Holds three AA cells side by side in a toy's belly, open downward, and the circuit board above them. Datum: x = 0 midway, y = 0 at one end of the bay, z = 0 on the door's inner face; mm.

- Cells: up to 14.5 x 50.5, with springs that need about 4.
- Contacts: 0.4 strip, 14.6 high. At each end one 11 wide and one 25.7 wide. The narrow ones stand at x = -14.7 at y = 0 and at x = 14.7 at the far end; each has a 3.4 tag, 2.1 from its middle toward -x, that must come out on top. Barbs on the contacts' edges, 0.4 proud, bite into the tray.
- Body: two halves that close from the sides and meet at x = 0. Opening ±23.95, y = -1.75 to 56.75. On each side a slot, 19.2 wide and 1.7 high, at y = 26.5, z = 14.9, from x = 24 outward.
- Below z = 7.1 the opening extends to y = -3.35 within x = ±19.75, and to y = 63.7 within x = ±4.1. Above that the body is hollow.
- Board: underside at z = 22, 2.2 screws at ±17.5, 44.5.
- Door: 2.4 thick, three tabs 10 wide at x = 0 and ±12.4, reaching y = -3.2; 2.6 screw at 0, 59.6.
- It falls 0.85 m with cells in. 100,000 yearly.

Cell bay, contact slots and board mounts in one piece mean injection moulding. ABS takes the knocks. The roof is 1.6 mm; the walls thin with their draft from 1.6 mm there to 1.2 mm at the door, and the end wall is 1.1 mm behind the bar's channels.

The bay is 44.4 x 55 mm, which leaves 3.7 mm for springs between the contacts with the longest cell. Low ribs on its roof guide the cells into their lanes. The thickest cells lie only 0.2 mm apart and can touch each other before they touch a rib, which their insulating sleeves allow. Each contact slides in from below between two ribs whose lips hold it to the wall, and slots in the roof let the tags through.

An ear on each side, 19 mm wide and 3.3 mm long, enters the body's slot as the halves close, and carries the tray without screws.

In a fall the cells push on the door. At one end its tabs hook over a bar, 2.6 mm deep, hung between four cheeks, the inner two 2 mm thick and the outer two 1.85 mm. At the other a lug takes the screw. Channels down the end walls let the mould reach the tops of bar and lug, so no slides are needed.

The outer cheeks are the thinner ones because of the body's opening. Their outer faces start at x = ±19.45, and draft widens them to 19.55 where they pass the belly's wall, which leaves 0.2 mm a side. At a full 2 mm they would reach 19.7 there and leave about 0.05 mm, less than the moulding tolerance.

Two bosses and two posts lift the board 5.5 mm off the roof, clear of its soldered pins.

The model, in FreeCAD:

```python
"""Battery tray."""

import math
import FreeCAD as App
import Part
from FreeCAD import Vector

DRAFT = 0.7  # degrees, on walls, ribs, bosses and channels
SLOPE = math.tan(math.radians(DRAFT))
BIG, SMALL = 2.6, 2.2  # screws for plastics
PILOT = {BIG: 2.05, SMALL: 1.75}
RUN = 0.2
CELL_PITCH = 14.7
BAY_W, BAY_L, BAY_H, TRAY_WALL = 44.4, 55, 14.9, 1.6
TRAY_EAR_Y, TRAY_EAR = 26.5, (19, 3.3, 1.6)
DOOR_T = 2.4
DOOR_SCREW_Y = 59.6
DOOR_LUG = 8
LUG_H = 7
DOOR_TAB, DOOR_CHEEK, DOOR_BAR = 10, 2, 2.6  # three tabs hook over a bar between four cheeks, which take the cells' weight in a fall
STRIP_T = 0.4
PLATE_W = 11
TAG = (3.4, 5.2)
TAG_X = -2.1
LIP = 0.6
PLATE_RIB = 2.3  # the ribs reach so far past a plate's edge, and the outer ones join the side walls
BOARD_Y = 48.5
BOARD_LIFT = 5.5
BOARD_HOLES = [(-17.5, -4), (17.5, -4)]
BOARD_Z = BAY_H + TRAY_WALL + BOARD_LIFT


def boss(tip, root, d):
    """A round with draft: d across at its tip, and wider at its root."""
    axis = Vector(*root) - Vector(*tip)
    return Part.makeCone(d / 2, d / 2 + SLOPE * axis.Length, axis.Length, Vector(*tip), axis)


def brick(x, y, z, root=None):
    """A block between the pairs x, y and z. With root ("+z", "-z") it has draft, and widens toward that end."""
    (x0, x1), (y0, y1), (z0, z1) = [sorted(s) for s in (x, y, z)]
    more = SLOPE * (z1 - z0)
    low = more if root == "-z" else 0
    high = more if root == "+z" else 0
    # a wedge tapers along y, so it is made lying down and then stood up
    wedge = Part.makeWedge(x0 - low, z0, -y1 - low, -y1 - high, x0 - high,
                           x1 + low, z1, -y0 + low, -y0 + high, x1 + high)
    return wedge.rotated(Vector(0, 0, 0), Vector(1, 0, 0), 90)


PLATES = [(0, -CELL_PITCH, 1), (0, CELL_PITCH / 2, 2), (BAY_L, -CELL_PITCH / 2, 2), (BAY_L, CELL_PITCH, 1)]  # the wall, the middle, the cells that it touches
TAB_GAP = DOOR_TAB / 2 + RUN  # half the room between two cheeks
TAB_X = [k * (2 * TAB_GAP + DOOR_CHEEK) for k in (-1, 0, 1)]
HOOK = TAB_X[-1] + TAB_GAP + DOOR_CHEEK


def tray_recesses():
    """Channels down the end walls, to the top of the door's bar and of its lug."""
    top, wall = BAY_H + TRAY_WALL + 1, TRAY_WALL - 0.25
    return [*(brick((x - TAB_GAP, x + TAB_GAP), (-6, -wall), (-DOOR_T - RUN, top), "+z") for x in TAB_X),
            brick((-DOOR_LUG / 2 - 0.2, DOOR_LUG / 2 + 0.2), (BAY_L + wall, DOOR_SCREW_Y + DOOR_LUG), (LUG_H, top), "+z")]


wide, top = BAY_W / 2 + TRAY_WALL, BAY_H + TRAY_WALL
tray = brick((-wide, wide), (-TRAY_WALL, BAY_L + TRAY_WALL), (BAY_H, top))
tray = tray.fuse(brick((0.2 - wide, wide - 0.2), (0.2 - TRAY_WALL, BAY_L + TRAY_WALL - 0.2), (0, BAY_H), "+z"))
tray = tray.fuse(brick((-wide - TRAY_EAR[1], wide + TRAY_EAR[1]), (TRAY_EAR_Y - TRAY_EAR[0] / 2, TRAY_EAR_Y + TRAY_EAR[0] / 2), (BAY_H, top)))
tray = tray.cut(brick((-BAY_W / 2, BAY_W / 2), (0, BAY_L), (-1, BAY_H), "-z"))
tray = tray.fuse([brick((x - 0.5, x + 0.5), (8, BAY_L - 8), (BAY_H - 3.4, BAY_H), "+z") for x in (-CELL_PITCH / 2, CELL_PITCH / 2)])

for wall, x, cells in PLATES:  # a pair of hooked ribs for each contact plate
    way, half = -1 if wall else 1, (PLATE_W + (cells - 1) * CELL_PITCH) / 2
    tray = tray.fuse([brick((x + s * (half - 1), x + s * (half + PLATE_RIB)), (wall - way, wall + way * (STRIP_T + LIP)), (5, BAY_H + 0.5), "+z") for s in (1, -1)])
    tray = tray.cut(brick((x - half - 0.15, x + half + 0.15), (wall, wall + way * (STRIP_T + 0.05)), (4, BAY_H), "-z"))
    if cells == 1:
        tray = tray.cut(brick((x + TAG_X - TAG[0] / 2 - 0.2, x + TAG_X + TAG[0] / 2 + 0.2), (wall, wall + way * 1.1), (BAY_H - 1, top + 1)))

tray = tray.fuse(brick((0.15 - HOOK, HOOK - 0.15), (0.1 - 2 * TRAY_WALL, -0.6), (-DOOR_T - RUN - DOOR_BAR, top), "+z"))  # the door's bar and its cheeks; the outer ones are thinner, to clear the belly's wall as they widen
tray = tray.cut([brick((x - TAB_GAP + 0.05, x + TAB_GAP - 0.05), (-TRAY_WALL + 0.15, 1), (-DOOR_T - DOOR_BAR - 1, 0), "-z") for x in TAB_X])
tray = tray.fuse(brick((-DOOR_LUG / 2 + 0.1, DOOR_LUG / 2 - 0.1), (BAY_L + 1, DOOR_SCREW_Y + DOOR_LUG / 2 - 0.1), (0, LUG_H), "+z"))
tray = tray.cut([boss((0, DOOR_SCREW_Y, LUG_H + 1), (0, DOOR_SCREW_Y, -1), PILOT[BIG] - 0.15), *tray_recesses()])

for x, y in BOARD_HOLES:
    tray = tray.fuse([boss((x, BOARD_Y + y, BOARD_Z), (x, BOARD_Y + y, top - 0.5), 5),
                      boss((x * 0.4, BOARD_Y + 4.5, BOARD_Z), (x * 0.4, BOARD_Y + 4.5, top - 0.5), 2.4)])
    tray = tray.cut(boss((x, BOARD_Y + y, top - 0.3), (x, BOARD_Y + y, BOARD_Z + 1), PILOT[SMALL] - 0.1))

result = tray.removeSplitter()
Part.show(result)
```
